This piece closes the front of a pool cleaner between the deck over its brush and the shell, and leads fingers up into a carrying well. 40,000 a year.

Datum: x from the centre plane, y rearward, z up from the ground, in mm. Both sides alike.
- It stands on a flat deck at z 94, 3 thick, whose edge passes (77, -212), (116, -178), (137, -146) and (144, -122). The deck has 3.9 holes at (66, -186) and (116, -136).
- The well's floor starts at y -180, z 117.
- The shell hangs round the outside of this piece's upper part. Its rim rises from z 109.5 at y -196 to z 124 at y -122, and its inside passes y -199 in front and (111, -173) at the side. Its front is open for the hand up to z 168, out to x 76 at the foot and 69 at the top. Beside this opening two cheeks, from x 77 to 79, run back from the front to y -177 and reach down to z 118.
- A foam block rests on its top at z 128. The foam's foot reaches down to the deck, from x 74 to 95 at y -175 and to 105 at y -163.
- A 16.4 post rises at (98, -147).
- The tub's wall starts at y -121.7; close its corner from x 132 to 143, up to z 122.
- Bumps at 0.2 m/s with 15 kg behind; sun and chlorine.

Sun and chlorine point to ASA, and a curved band in this number is injection moulded. I make it a wall, open above and below, so that the two mould halves form it and the post and foam can stand inside.

The band follows the deck's edge at its foot and leans back from y -212 to -196 at z 108. Its wall is 2.6 at the upper rim. In the middle a ramp climbs from z 108 to z 117 and stops 0.5 short of the well's floor, so fingers slide in without meeting a step. A patch of six low ribs, 80 wide, lies on the slope below it.

Four bosses over the deck's holes take 3.5 mm tapping screws from below. The rear two are tall, so they are cored from above as well, and 2.5 ribs tie them to the wall. Two short wings, also 2.5 thick, close the tub's corners.

The part in build123d (millimetres):

```python
"""Nose."""

from functools import cache
from math import atan2, degrees, hypot, radians, tan
from build123d import *

DRAFT, RIB_DRAFT, SEAT_DRAFT = 1, 0.6, 0.55
WALL, THIN_WALL, RIB = 3, 2.5, 1.8
RIB_ROOT_R = 0.7
SHUT_OFF = 3.5  # lean of an edge beside which the halves of a mould shut on each other
MEDIUM = (3.5, 2.8, 3.9, 7.6)
SHANK, PILOT, CLEAR, BOSS = range(4)
TUB_HALF = 145
HOOD_Z = 91
DECK_Z = HOOD_Z + WALL
NOSE_END = -122
NOSE_ROWS = [(HOOD_Z, -212, 77, (116, -178), (137, -146), 144), (DECK_Z, -212, 77, (116, -178), (137, -146), 144), (98, -211.6, 77, (115.7, -177.7), (136.6, -146), 143.6),
             (108, -196, 78, (104, -174), (123, -146), 133.5), (128, -195, 77.5, (103.3, -173.3), (122.1, -146), 132.6)]
GRIP_PATCH, GRIP_RIBS, RAMP_PANEL, GROOVE_LINE = 80, 6, 110, (1.3, 0.45)
NOSE_SCREWS, NOSE_GATE = [(66, -186), (-66, -186), (116, -136), (-116, -136)], (NOSE_ROWS[1][-1], NOSE_END - 2.5)
SHELL_RIM = [(-215, 108.5), (-196, 109.5), (-122, 124), (-112, 151.5), (-82, 151.5), (230, 129)]  # y, z
CHEEK_X = 77
WELL_FLOOR = 117
WELL_MOUTH = -180


def polygon(points, r=0):
    """A closed outline, with its corners rounded to r."""
    with BuildSketch(mode=Mode.PRIVATE) as sketch:
        turning = sum(a[0] * b[1] - a[1] * b[0] for a, b in zip(points, [*points[1:], points[0]]))
        Polygon(*(points if turning > 0 else points[::-1]), align=None)
        if r:
            fillet(sketch.vertices(), r)
    return sketch.sketch


def oblong(size, r=0, at=(0, 0), grow=0):
    """A rectangle with corners of radius r, grown all round."""
    with BuildSketch(mode=Mode.PRIVATE) as sketch:
        with Locations(at):
            wide, long = size[0] + 2 * grow, size[1] + 2 * grow
            if 2 * r >= min(size[:2]):
                SlotOverall(max(wide, long), min(wide, long), rotation=90 * (long > wide))
            elif r:
                RectangleRounded(wide, long, r + grow)
            else:
                Rectangle(wide, long)
    return sketch.sketch


def drafted(sketch, z0, z1, draft=DRAFT, on=Plane.XY):
    """Solids that have the sketch's size at z0 and narrow toward z1."""
    way = Vector(0, 0, abs(z1 - z0))
    faces = [face if face.normal_at().Z > 0 else -face for face in sketch.faces()]
    solids = [Solid.extrude_taper(face, way, draft) if draft else Solid.extrude(face, way) for face in faces]
    return [(solid.mirror(Plane.XY) if z1 < z0 else solid).moved(on.location * Pos(0, 0, z0)) for solid in solids]


def pad(sketch, z0, z1, draft=DRAFT, on=Plane.XY, mode=Mode.ADD):
    add(drafted(sketch, z0, z1, draft, on), mode=mode)


def pocket(sketch, z0, z1, draft=DRAFT, on=Plane.XY):
    pad(sketch, z0, z1, draft, on, Mode.SUBTRACT)


def inside_corners(part, edges):
    """Those of a part's edges at which two faces meet in a sharp inside corner."""
    sides = {edge: [] for edge in edges}
    for face in part.faces():
        for edge in face.edges():
            if edge in sides:
                sides[edge].append(face)
    corners = []
    for edge, faces in sides.items():
        a, b = (face.normal_at(edge @ 0.5) for face in (faces[0], faces[-1]))
        if a.get_angle(b) > 45 and part.is_inside(edge @ 0.5 + (a - b).normalized() * 0.1):
            corners.append(edge)
    return corners


def pins(places, d, z0, z1, draft=RIB_DRAFT, on=Plane.XY):
    """Round solids of diameter d at z0 that narrow toward z1."""
    high = abs(z1 - z0)
    pin = Solid.make_cone(d / 2, d / 2 - high * tan(radians(draft)), high) if draft else Solid.make_cylinder(d / 2, high)
    return [pin.moved(on.location * Location((x, y, z0), (180 * (z1 < z0), 0, 0))) for x, y in places]


def holes(places, d, z0, z1, draft=0, on=Plane.XY):
    add(pins(places, d, z0, z1, draft, on), mode=Mode.SUBTRACT)


def pilots(places, size, z0, z1, on=Plane.XY):
    """Cored holes in which screws of that size form their thread, from the mouth at z0."""
    holes(places, size[PILOT] + 0.1, z0, z1, SEAT_DRAFT, on)


def blades(lines, thick, z0, z1):
    """Ribs along lines (a, b), that thick at their root z0."""
    return [rib.moved(Location(((a[0] + b[0]) / 2, (a[1] + b[1]) / 2, 0), (0, 0, degrees(atan2(b[1] - a[1], b[0] - a[0])))))
            for a, b in lines for rib in drafted(oblong((hypot(b[0] - a[0], b[1] - a[1]), thick)), z0, z1, RIB_DRAFT)]


def ribs(lines, z0, z1, thick=RIB):
    add(blades(lines, thick, z0, z1))


def across(points, x0, x1, r=0):
    """A side profile (y, z), carried from x0 to x1."""
    return drafted(polygon(points, r), x0, x1, 0, Plane.YZ)[0]


def lean(high, draft=DRAFT):
    """How far a drafted face moves in over that height."""
    return high * tan(radians(draft))


def nose_plan(row, inset=0, past=0, z=None):
    """The band's outline at one height, closed across its back."""
    height, front, corner, cheek, flank, end = row
    z = height if z is None else z
    side = [Vector(corner - 0.4 * inset, front + inset, z), Vector(cheek[0] - 0.75 * inset, cheek[1] + 0.65 * inset, z), Vector(flank[0] - 0.9 * inset, flank[1] + 0.4 * inset, z), Vector(end - inset + 0.2 * past, NOSE_END + past, z)]
    other = [Vector(-p.X, p.Y, z) for p in side[::-1]]
    return Face(Wire([Edge.make_spline(side), Edge.make_line(side[-1], other[0]), Edge.make_spline(other), Edge.make_line(other[-1], side[0])]))


def nose_body(share=0, past=0):
    """The nose as a solid; share 1 is the room inside it."""
    insets = (2.6, 4.2, 3.2, 2.6)
    drops = (share, 1.2 * share, 1.2 * share, -share)
    return Solid.make_loft([nose_plan(row, inset * share, past, row[0] - drop).outer_wire() for row, inset, drop in zip(NOSE_ROWS[1:], insets, drops)], ruled=True)


RAMP = [(NOSE_ROWS[3][1], NOSE_ROWS[3][0]), (WELL_MOUTH - 0.5, WELL_FLOOR)]
RAMP_END = [(RAMP[1][0] - 0.2 + lean(z - WELL_FLOOR + 2.9, SHUT_OFF), z) for z in (WELL_FLOOR - 2.9, 140)]  # where the ramp and its cheeks end


def over_ramp(drop=0, half=CHEEK_X + 3.8):
    (y0, z0), (y1, z1) = RAMP
    profile = [(y0 - 8, z0 - drop), (y0, z0 - drop), (y1, z1 - drop), (y1 + 10, z1 - drop), (y1 + 10, 140), (y0 - 8, 140)]
    return across(profile, -half - 1, half + 1) & drafted(oblong((2 * half, 60), at=(0, y1)), 140, DECK_Z)[0]


@cache
def make_nose():
    (y0, z0), (y1, z1) = RAMP
    with BuildPart() as room:
        add(nose_body(1, 1))
        ramp = across([(y0 - 2, z0 - 4.2), *RAMP_END, (y0 - 2, 140)], -90, 90)
        add(ramp & drafted(oblong((2 * CHEEK_X + 12.6, 60), at=(0, y1)), 140, DECK_Z)[0], mode=Mode.SUBTRACT)
        for x, y in NOSE_SCREWS[:2]:
            holes([(x, y)], MEDIUM[BOSS] + 0.4, z1, DECK_Z, RIB_DRAFT)
        for x, y in NOSE_SCREWS[2:]:
            holes([(x, y)], MEDIUM[BOSS] + 0.8, NOSE_ROWS[-1][0] + 1, DECK_Z, RIB_DRAFT)
            add(blades([((x, y), (x * 1.3, y))], THIN_WALL, NOSE_ROWS[-1][0] + 1, DECK_Z), mode=Mode.SUBTRACT)
    with BuildPart() as nose:
        add(nose_body())
        ribs([((side * 131.5, NOSE_END - 1.5), (side * (TUB_HALF - 1.5), NOSE_END - 1.5)) for side in (1, -1)], DECK_Z, SHELL_RIM[2][1] - 1.5, THIN_WALL)  # closes the tub's corners
        add(room.part, mode=Mode.SUBTRACT)
        add(over_ramp(), mode=Mode.SUBTRACT)
        roots = nose.edges().filter_by(lambda e: e.length > 10 and not e.is_closed and abs((e @ 0.5).Y - NOSE_SCREWS[2][1]) < THIN_WALL)
        fillet(inside_corners(nose.part, roots), RIB_ROOT_R)  # along the ribs of the rear bosses
        lip, brow = Vector(0, NOSE_ROWS[2][1], NOSE_ROWS[2][0]), Vector(0, y0, z0)
        slope = Plane(origin=(lip + brow) / 2, x_dir=(1, 0, 0), z_dir=Vector(1, 0, 0).cross(brow - lip))
        for k in range(GRIP_RIBS):
            pad(oblong((GRIP_PATCH, 2.2), at=(0, 2.8 * (k - (GRIP_RIBS - 1) / 2))), -0.2, 0.6, 40, slope)
        brow, head = (Vector(0, y, z) for y, z in RAMP)
        ramp = Plane(origin=(brow + head) / 2, x_dir=(1, 0, 0), z_dir=Vector(1, 0, 0).cross(head - brow))
        for face, wide, long in ((slope, GRIP_PATCH + 5, (brow - lip).length), (ramp, RAMP_PANEL, (head - brow).length)):  # lines that frame the patch and the ramp's panel
            for side in (1, -1):
                pocket(oblong((GROOVE_LINE[0], long - 1), at=(side * wide / 2, 0)), 0, -GROOVE_LINE[1], 40, face)
        pad(oblong((2, 4), at=(NOSE_GATE[0] - 1, NOSE_GATE[1])), DECK_Z, DECK_Z + 3)  # a flat for the gate
        pilots(NOSE_SCREWS, MEDIUM, DECK_Z, DECK_Z + 16)
        holes(NOSE_SCREWS[2:], MEDIUM[PILOT] + 1.4, NOSE_ROWS[-1][0], DECK_Z + 16, DRAFT)
    return nose.part


result = make_nose()
```
